This carriage holds both arm motors of a drawing toy and slides 10 mm vertically to lift the pen. 100,000 a year.

Datum: body axis, x left, y rearward, z up.
- Motors, 24BYJ48 with 9 mm bush: face z 51, shafts (±27, 14.5), screws x ±20, y -1 and 30.
- Steel rods, 4 mm: (±24, -20).
- Lifting cam: touches from below at z 49.5, between x 0 and 5 as it turns, y -23 to -17.
- Lid: underside z 64.4, screws (±12, -20) and (0, 28.5), 3 mm dowel holes (±34, -8). It guides the rods at z 63 to 66.
- Levers on the shafts: 9 mm wide, z 57.5 to 62.5, swinging 30° back to 45° forward; the front end is their homing stop.
- Springs round the shafts: bore 11.8 mm, tails pushing rearward 9 mm inboard.
- Fixed posts, 7.2 mm: (±35.5, -21).

Room: radius 49.4, y -31 to 36. Load: 10 N down on a lever, 58 mm out.

Everything here hangs on alignment between motors, rods and lid, so one ABS moulding lines all three up. It is a drum with walls about 1.6 mm thick and a floor at the motors' face.

Long sleeves run down the rods, but only their lowest 3 mm fits closely, with 0.2 mm of play. With the lid's guides that gives bearings 26 mm apart. One sleeve is a slot 0.4 mm longer across, so the rods' spacing can't bind.

Bores of 9.05 mm pilot the motor bushes, and the collars round them, 11.2 mm across, centre the springs. A ramped catch holds each spring's tail. Two moulded dowels locate the lid.

The slots for the levers have their ledge at z 57.2, 0.3 mm under the lever. A push on the arm lands there before it bends the motor shaft. A pad 3 mm wide rests on the cam, with a rib above it across the floor.

CAD program (CadQuery, mm):

```python
"""Cradle. The drum that slides on the rods and carries both shoulder motors."""

import math
import cadquery as cq

DRAFT = 0.6
THIN = 1.6
LEAD_IN, ROOT_R = 0.4, 0.5
PLAY = 0.2  # running fits, on the diameter
SNUG = 0.05  # pilots, on the diameter
BOSS_D = 4.4
PILOT_D = 1.7
MOTOR_BOSS_D, MOTOR_PILOT_D, MOTOR_PILOT_L = 5.2, 2.0, 8  # for 2.6 mm tapping screws
WELLS = [(k * x, y) for x, y in ((35.5, -21), (20, 40)) for k in (1, -1)]
WELL_OD = 7.2
SHOULDER_X = 27
SHOULDER_Y = 14.5
SWING = (-30, 45)  # forward of straight out
LEVER_W = 9
SHAFT_OFF = 7
LUG_PITCH = 31
BUSH_D = 9
SHAFT_L = 10
FLATS_L = 6
DRUM_R, DRUM_SLOT_Z = 48.5, 57.2
DRUM_Y, SKIRT_Z, MOTOR_Z, LID_Z = (-28, 35.4), 44, 51, 64.4
RODS = [(24, -20), (-24, -20)]
ROD_D = 4
SLEEVE_D = 7.2
SLEEVE_Z = 37
LAND = 3
LID_SCREWS = [(12, -20), (-12, -20), (0, 28.5)]
DOWELS, DOWEL_D = [(34, -8), (-34, -8)], 3
WIRE_D = 0.6
COIL_R = 6.2
PEG_D = 2.4
ARBOR_D = 11.2
ARBOR_H = 1.4
CATCH_X, CATCH_H, CATCH_L = 9, 3, 5.5
THROW, OVERLIFT = 5, 1.5  # the cradle rises by OVERLIFT above the place in which it stands
CAM_R = 9
CAM_Z = 37
LIFT_Y = -27
FOLLOWER_W = 3


def sin(a):
    return math.sin(math.radians(a))


def cos(a):
    return math.cos(math.radians(a))


def tan(a):
    return math.tan(math.radians(a))


def polar(r, a):
    return cq.Vector(r * cos(a), r * sin(a), 0)


PLATE_Z = MOTOR_Z + THIN
MOTOR_SCREWS = [(k * (SHOULDER_X - SHAFT_OFF), SHOULDER_Y + j * LUG_PITCH / 2) for k in (1, -1) for j in (1, -1)]
CAM_Y = LIFT_Y + SHAFT_L - FLATS_L


def turned(points):
    """A solid of revolution about z through (radius, z) points."""
    return cq.Workplane("XZ").polyline(points).close().revolve(360, (0, 0, 0), (0, 1, 0))


def post(d, z0, z1, draft=DRAFT, tip=0):
    """A round post, d across at z0, that narrows toward z1; tip chamfers that end."""
    r, back = d / 2 - abs(z1 - z0) * tan(draft), math.copysign(tip, z0 - z1)
    return turned([(0, z0), (d / 2, z0), *([(r + tip * tan(draft), z1 + back)] if tip else []), (r - tip, z1), (0, z1)])


def footed(d, face, root):
    """A boss on a flat plate, rounded at its root."""
    r, up = d / 2 + abs(face - root) * tan(DRAFT), math.copysign(ROOT_R, face - root)
    mid = 1 - sin(45)
    return (
        cq.Workplane("XZ")
        .moveTo(r + ROOT_R, root)
        .lineTo(0, root)
        .lineTo(0, face)
        .lineTo(d / 2, face)
        .lineTo(r, root + up)
        .threePointArc((r + ROOT_R * mid, root + up * mid), (r + ROOT_R, root))
        .close()
        .revolve(360, (0, 0, 0), (0, 1, 0))
    )


def rounded(room, z):
    """A room whose edges at height z are rounded, so that the piece round it has no notch there."""
    return room.edges().filter(lambda e: abs(e.Center().z - z) < 0.01).fillet(ROOT_R)


def bore(d, mouth, end, lead=LEAD_IN, draft=0):
    """A hole, d across at its end, with a lead-in at its mouth."""
    r = d / 2 + abs(end - mouth) * tan(draft)
    return turned([(0, mouth), (r + lead, mouth), (r, mouth + math.copysign(lead, end - mouth)), (d / 2, end), (0, end)])


def pilot(mouth, end, d=PILOT_D):
    """The cored hole for a tapping screw."""
    return bore(d + 0.05 - 2 * abs(end - mouth) * tan(DRAFT), mouth, end, draft=DRAFT)


def block(x0, x1, y0, y1, z0, z1, draft=DRAFT):
    """A block of these sizes at z0 that narrows toward z1."""
    ring = lambda z, e: [cq.Vector(x, y, z) for x, y in ((x0 + e, y0 + e), (x1 - e, y0 + e), (x1 - e, y1 - e), (x0 + e, y1 - e))]
    a, b = ring(z0, 0), ring(z1, abs(z1 - z0) * tan(draft))
    sides = [[a[i - 1], a[i], b[i], b[i - 1]] for i in range(4)]
    faces = [cq.Face.makeFromWires(cq.Wire.makePolygon(p, close=True)) for p in (a, b, *sides)]
    return cq.Workplane(obj=cq.Solid.makeSolid(cq.Shell.makeShell(faces)))


def drum(inset, z0, z1, draft=DRAFT):
    """The cradle's plan, inset at z0, narrowing toward z1."""
    return post(2 * (DRUM_R - inset), z0, z1, draft).intersect(
        block(-60, 60, DRUM_Y[0] + inset, DRUM_Y[1] - inset, z0, z1, draft)
    )


def lever_slot():
    """The room that the left lever sweeps; its front end is the homing stop."""
    back, ahead = -SWING[0] + 1, -SWING[1] - 1
    a, b = polar(LEVER_W / 2, back + 90), polar(LEVER_W / 2, ahead - 90)
    return (
        cq.Workplane("XY", origin=(SHOULDER_X, SHOULDER_Y, DRUM_SLOT_Z))
        .polyline([b + polar(12, ahead), b + polar(50, ahead), a + polar(40, back), a + polar(12, back)])
        .close()
        .extrude(LID_Z - DRUM_SLOT_Z + 1, taper=-1)
    )


def rod_way(x, y, z0, z1, draft=0):
    """A hole for a guide rod. The right one is a slot, so that their spacing cannot bind."""
    d = ROD_D + PLAY
    way = cq.Workplane("XY", origin=(x, y, z0))
    way = way.circle(d / 2) if x > 0 else way.slot2D(2 * PLAY + d, d)
    return way.extrude(z1 - z0, taper=-draft)


def placed(piece, points):
    """Copies of a piece at these (x, y) points."""
    return cq.Workplane("XY").pushPoints(points).eachpoint(lambda loc: piece.val().moved(loc))


cradle = (
    drum(0, MOTOR_Z, SKIRT_Z)
    .cut(rounded(drum(THIN, MOTOR_Z, SKIRT_Z - 1, -DRAFT), MOTOR_Z))
    .cut(block(-30, 30, -60, 60, MOTOR_Z, SKIRT_Z - 1, -1))
    .union(drum(0, MOTOR_Z, LID_Z))
    .cut(rounded(drum(THIN + 0.1, PLATE_Z, LID_Z + 1, -DRAFT), PLATE_Z))
    .cut(lever_slot())
    .cut(lever_slot().mirror("YZ"))
)

# pad that rests on the cam, a rib over it, and the greased sleeves that run on the rods
cradle = (
    cradle.union(block(-4, THROW + 4, CAM_Y + 0.3, CAM_Y + 0.3 + FOLLOWER_W, MOTOR_Z, CAM_Z + THROW - OVERLIFT + CAM_R, 5))
    .union(block(RODS[1][0], RODS[0][0], RODS[0][1] - 0.7, RODS[0][1] + 0.7, PLATE_Z, PLATE_Z + 6))
    .union(placed(post(SLEEVE_D + 0.2, MOTOR_Z, SLEEVE_Z), RODS))
    .union(placed(post(SLEEVE_D + 0.2, MOTOR_Z, LID_Z - 2), RODS))
)
for x, y in RODS:
    cradle = cradle.cut(rod_way(x, y, SLEEVE_Z, SLEEVE_Z + LAND))
    cradle = cradle.cut(rod_way(x, y, SLEEVE_Z + LAND, LID_Z, DRAFT))
cradle = cradle.cut(placed(post(ROD_D + 1.4, SLEEVE_Z, SLEEVE_Z + 0.8, 45), RODS))

cradle = (
    cradle.union(placed(footed(MOTOR_BOSS_D, MOTOR_Z + MOTOR_PILOT_L, PLATE_Z), MOTOR_SCREWS))
    .cut(placed(pilot(MOTOR_Z, MOTOR_Z + MOTOR_PILOT_L, MOTOR_PILOT_D), MOTOR_SCREWS))
    .union(placed(footed(BOSS_D, LID_Z, PLATE_Z), LID_SCREWS))
    .cut(placed(pilot(LID_Z, PLATE_Z), LID_SCREWS))
)

# dowels, a light push fit in the lid, which line its bearings up with the motors and sleeves
cradle = cradle.union(placed(footed(DOWEL_D, LID_Z, PLATE_Z), DOWELS)).union(
    placed(post(DOWEL_D, LID_Z, LID_Z + THIN, 0, LEAD_IN), DOWELS)
)

# arbors that centre the springs and pilot the motors' bushes, and ramped catches for the springs' tails
shoulders = [(k * SHOULDER_X, SHOULDER_Y) for k in (1, -1)]
cradle = cradle.union(placed(post(ARBOR_D, PLATE_Z, PLATE_Z + ARBOR_H, 0, 0.3), shoulders)).cut(
    placed(bore(BUSH_D + SNUG, MOTOR_Z, PLATE_Z + ARBOR_H), shoulders)
)
for k in (1, -1):
    cradle = cradle.union(
        cq.Workplane("YZ", origin=(k * (SHOULDER_X - CATCH_X), SHOULDER_Y + COIL_R + WIRE_D / 2, PLATE_Z))
        .polyline([(0, 0), (CATCH_L, 0), (1, CATCH_H), (0, CATCH_H)])
        .close()
        .extrude(PEG_D / 2, both=True)
    )
cradle = cradle.cut(placed(post(WELL_OD + 2, MOTOR_Z, PLATE_Z, 0), WELLS[:2]))

result = cradle
```
